Design the track that brings two-row components from a tube to an air nipper. Each is 19 wide, 12.7 long and 8 high, with rows 15.24 apart and leads 7 long (mm).

Datum: the middle of the first cutting place, at the component's belly; x right, y back, z up. The tube ends at y 67, with the bellies at z 10.8, sloping 10 degrees down to the front. The carrier's front face at y 51.5 has M3 threads at x ±8, z -20 and -41, and an 8.2 locating hole at z -30.5. Blades close at x 7.62, their tops at z -3.5. A second cutting place lies 15.24 to the right.

A solenoid with its axis at y 3.5, z -8.5 begins at x 27 and slides two 4 mm pins by 4 to the left: the gate pin, which enters from the left at y 13, z 5.2, and the clamp pin, from the right at y 33, z 8.8. A yoke carries both: it passes under the track at z -15.5 to -12, and at rest its seats for the pins begin at x -16.3 and 23.4. The solenoid's back, at y 11.5, has M3 threads at x 33 and 47, and its sprung plunger needs a stop at x 68.5. An optical sensor looks back from y -14. All but the blades shakes 0.4 each way along y at 30 Hz. Two a year.

Channel, two nests, solenoid arm and pin guides must keep their places while shaking, so I make them one piece. At two a year that means a PETG print with supports.

Components ride astride a rib 12.4 mm wide, in a channel 19.6 wide and 8.8 high. Grooves 7.5 deep clear the 7 mm leads, and two lips overhead keep the queue from climbing. The channel's mouth flares toward the tube, so a small step does not catch a component.

The slope ends level in the first nest, against a stop. There the right row hangs in a slot 1.4 mm wide. The floor beside it ends at z -3, 0.5 above the blades. The second nest shares the slot and lies between two low fences.

The pin guides are drilled to 4.2 mm for free sliding. The solenoid arm ends in a finger from x 72 to 78. A 2.9 x 9.5 tapping screw, driven through it from the right, ends at 78 - 9.5 = 68.5 and stops the plunger there. A 4 mm flange with an 8 mm spigot locates the piece on its carrier, and a rib under the track braces it.

The model, in CadQuery:

```python
"""Feeder."""

import math
import cadquery as cq

X, Y = cq.Vector(1, 0, 0), cq.Vector(0, 1, 0)
SIDES = (-1, 1)
M3_CLEAR = 3.4
PILOT_22, PILOT_29 = 1.8, 2.4  # for tapping screws of 2.2 and 2.9
MDF = 10
WALL_FRONT = 278
WALL_REAR = WALL_FRONT + MDF
NOZZLE_Y = 225
ROW, PART = 15.24, (19, 12.7, 8)  # the part's width, length and height
FEED_SLOPE, FEED_LEVEL, FEED_FLANGE, FEED_FACE, FEED_END = 10, 6, 4, WALL_FRONT - 1.5, WALL_REAR + 4
FEED_BOLTS = [(x, z) for x in (-8, 8) for z in (-41, -20)]
FEED_STOP, FEED_PILOT, FEED_PILOT_Z, FEED_FOOT = -6.3, (8, 3), -30.5, -45
TRACK_HALF, TRACK_DEPTH, CHANNEL, HEADROOM = 12.5, 10.4, PART[0] / 2 + 0.3, PART[2] + 0.8
TUBE_GROOVE = 5.4
SENSOR = cq.Vector(2, -14, 5)
SOLENOID = cq.Vector(27, 3.5, -8.5)
GATE_STROKE = 4
FINGER_X = (72, 78)
SOLENOID_SCREWS = (6, 20)
SOLENOID_BACK = 8
SOLENOID_ARM = 8
GATE_PINS = [(-7.3, 13), (14.4, 33)]
PIN_LENGTH = 14
PIN_SEAT = 5
YOKE_Z = (-15.5, -12)
PIN_GUIDE = 4.2


def about(half, middle=0):
    return middle - half, middle + half


def block(x, y, z):
    """A box between two values on each axis."""
    middle = tuple(sum(span) / 2 for span in (x, y, z))
    return cq.Workplane("XY", origin=middle).box(*(abs(b - a) for a, b in (x, y, z)))


def bore(d, at, way, depth):
    return cq.Solid.makeCylinder(d / 2, depth, cq.Vector(at), way)


def lead_in(d, at, way, size=0.5):
    """The chamfer at the mouth of a bore."""
    return cq.Solid.makeCone(d / 2 + size, d / 2, size, cq.Vector(at), way)


def prism(points, axis, span):
    """An outline extruded between two values: (y, z) along "x", (x, z) along "y", (x, y) along "z"."""
    plane, way = {"x": ("YZ", 1), "y": ("XZ", -1), "z": ("XY", 1)}[axis]
    return (
        cq.Workplane(plane)
        .workplane(offset=way * span[0])
        .polyline(points)
        .close()
        .extrude(way * (span[1] - span[0]))
    )


def flare(narrow, wide, span):
    """A loft along y between two rectangles, each (x from, to), (z from, to)."""
    ends = [
        cq.Wire.makePolygon(
            [cq.Vector(x[0], y, z[0]), cq.Vector(x[1], y, z[0]), cq.Vector(x[1], y, z[1]), cq.Vector(x[0], y, z[1])],
            close=True,
        )
        for (x, z), y in zip((narrow, wide), span)
    ]
    return cq.Workplane(obj=cq.Solid.makeLoft(ends))


def feed_rise(y):
    """Height of the feeder's rib over the nest, y behind the nest's middle."""
    return (y - FEED_LEVEL) * math.tan(math.radians(FEED_SLOPE))


def pin_guide(side):
    """How far the guide of the gate pin (-1) or the clamp pin (1) reaches from the track's middle: to 0.5 short of the yoke."""
    return abs(GATE_PINS[side > 0][0]) + PIN_LENGTH - PIN_SEAT - 0.5 - (GATE_STROKE if side > 0 else 0)


def in_socket(tool):
    """A tool moved to the tube's end, along the slope."""
    y = FEED_END - NOZZLE_Y
    return tool.rotate((0, 0, 0), (1, 0, 0), FEED_SLOPE).translate((0, y, feed_rise(y)))


def make_feeder():
    """Origin: the middle of the first nest, on the rib that the parts ride astride.
    In either nest the part lies on its belly, and the row to be cut hangs in the slot over the jaws."""
    face, back = FEED_FACE - NOZZLE_Y, FEED_END - NOZZLE_Y + 1.5
    half, rib, groove, deck, stop, fence = TRACK_HALF, 6.2, -7.5, -3, FEED_STOP, 0.6 - FEED_STOP
    mouth, edge, (left, right) = SOLENOID.y + SOLENOID_BACK, ROW + rib, about(0.7, ROW / 2)

    def band(low, high):
        return [(mouth, feed_rise(mouth) + low), (back, feed_rise(back) + low), (back, feed_rise(back) + high), (mouth, feed_rise(mouth) + high)]

    feeder = prism(band(-TRACK_DEPTH, TRACK_DEPTH), "x", about(half))
    flange = block(about(16), (face - FEED_FLANGE, face), (FEED_FOOT - 3, feed_rise(face) + 5))
    feeder = feeder.union(flange.edges("|Y").fillet(2))
    feeder = feeder.union(prism([(22, -7), (face - 2, -2), (face - 2, -36)], "x", about(2)))
    pilot = (
        cq.Workplane("XZ", origin=(0, face, FEED_PILOT_Z))
        .circle(FEED_PILOT[0] / 2)
        .extrude(-FEED_PILOT[1])
        .faces(">Y")
        .edges()
        .chamfer(0.6)
    )
    feeder = feeder.union(pilot)

    # channel, under two lips that keep the parts from climbing
    feeder = feeder.cut(prism(band(0, HEADROOM), "x", about(CHANNEL)))
    feeder = feeder.cut(prism(band(0, 20), "x", about(4)))
    for s in SIDES:
        feeder = feeder.cut(prism(band(groove, 1), "x", sorted((s * rib, s * CHANNEL))))

    # seat of the tube's end, and the lead-in from it
    feeder = feeder.cut(in_socket(block(about(half), (0, 10), about(15))))
    feeder = feeder.cut(in_socket(flare(
        (about(CHANNEL - 0.1), (0.1, HEADROOM - 0.3)),
        (about(CHANNEL + 1.1), (-0.7, HEADROOM + 0.5)),
        (-7, 0),
    )))
    for s in SIDES:
        feeder = feeder.cut(in_socket(flare(
            (sorted((s * (rib + 0.1), s * (CHANNEL - 0.1))), (groove + 0.2, 1)),
            (sorted((s * TUBE_GROOVE, s * (CHANNEL + 1.1))), (groove, 1)),
            (-7, 0),
        )))

    # first nest and end stop
    nest = [(-half, -10), (-3.5, -10), (-3.5, deck), (left, deck), (left, -0.7), (rib, 0), (-rib, 0), (-rib, groove),
            (-CHANNEL, groove), (-CHANNEL, 6), (-half, 6)]
    feeder = feeder.union(prism(nest, "y", (stop, mouth)))
    feeder = feeder.union(prism([(FEED_LEVEL, 0), (mouth, 0), (mouth, feed_rise(mouth))], "x", about(rib)))
    feeder = feeder.union(block((-half, SENSOR.x), (-20, stop), (deck, 10)).edges("|Z and <Y").fillet(1))
    feeder = feeder.union(block((-half, -3.5), (stop - 2, stop), (groove, -2)))
    feeder = feeder.cut(bore(PILOT_22, SENSOR, -X, 8))

    # second nest, one row to the right, between two low fences
    feeder = feeder.union(prism([(right, deck), (edge, deck), (edge, 0), (right + 0.7, 0), (right, -0.7)], "y", (-fence - 2, mouth)))
    feeder = feeder.union(prism([(-fence - 2, 0), (-fence, 0), (-fence, 2), (-fence - 1, 3), (-fence - 2, 3)], "x", (right + 0.7, edge)))
    feeder = feeder.union(prism([(mouth, 0), (fence, 0), (fence, 2), (fence + 1, 3), (mouth, 3)], "x", (CHANNEL + 0.4, edge)))
    feeder = feeder.cut(prism([(left, fence), (right, fence), (CHANNEL, mouth), (rib, mouth)], "z", (deck, 0)))

    # arm of the solenoid, with the finger that stops its plunger
    rear, tip = mouth + SOLENOID_ARM, SOLENOID.y - 7
    arm = prism([(half - 1, mouth), (FINGER_X[0], mouth), (FINGER_X[0], tip), (FINGER_X[1], tip), (FINGER_X[1], rear), (half + 10, rear),
                 (half - 1, rear + 11)], "z", about(8.5, SOLENOID.z))
    for x, y, radius in ((FINGER_X[0], mouth, 2), (FINGER_X[1], rear, 3), (half + 10, rear, 5)):
        arm = arm.edges(cq.selectors.NearestToPointSelector((x, y, SOLENOID.z))).fillet(radius)
    feeder = feeder.union(arm)
    feeder = feeder.cut(block((half - 1, SOLENOID.x), (mouth, rear + 11), (SOLENOID.z - 8.5, YOKE_Z[1] + 0.5)))
    for x in SOLENOID_SCREWS:
        feeder = feeder.cut(bore(M3_CLEAR, (SOLENOID.x + x, mouth, SOLENOID.z), Y, SOLENOID_ARM))
    feeder = feeder.cut(bore(PILOT_29, (FINGER_X[0], SOLENOID.y, SOLENOID.z), X, FINGER_X[1] - FINGER_X[0]))

    # guides of the gate pin and the clamp pin
    for s, (_, y) in zip(SIDES, GATE_PINS):
        reach, z = pin_guide(s), feed_rise(y) + PART[2] / 2
        feeder = feeder.union(block((s * CHANNEL, s * reach), about(4, y), about(4, z)))
        feeder = feeder.cut(bore(PIN_GUIDE, (s * reach, y, z), X * -s, reach - CHANNEL))
        feeder = feeder.cut(lead_in(PIN_GUIDE, (s * reach, y, z), X * -s))
    for x, z in FEED_BOLTS:
        feeder = feeder.cut(bore(M3_CLEAR, (x, face, z), -Y, FEED_FLANGE))
    return feeder


result = make_feeder()
```
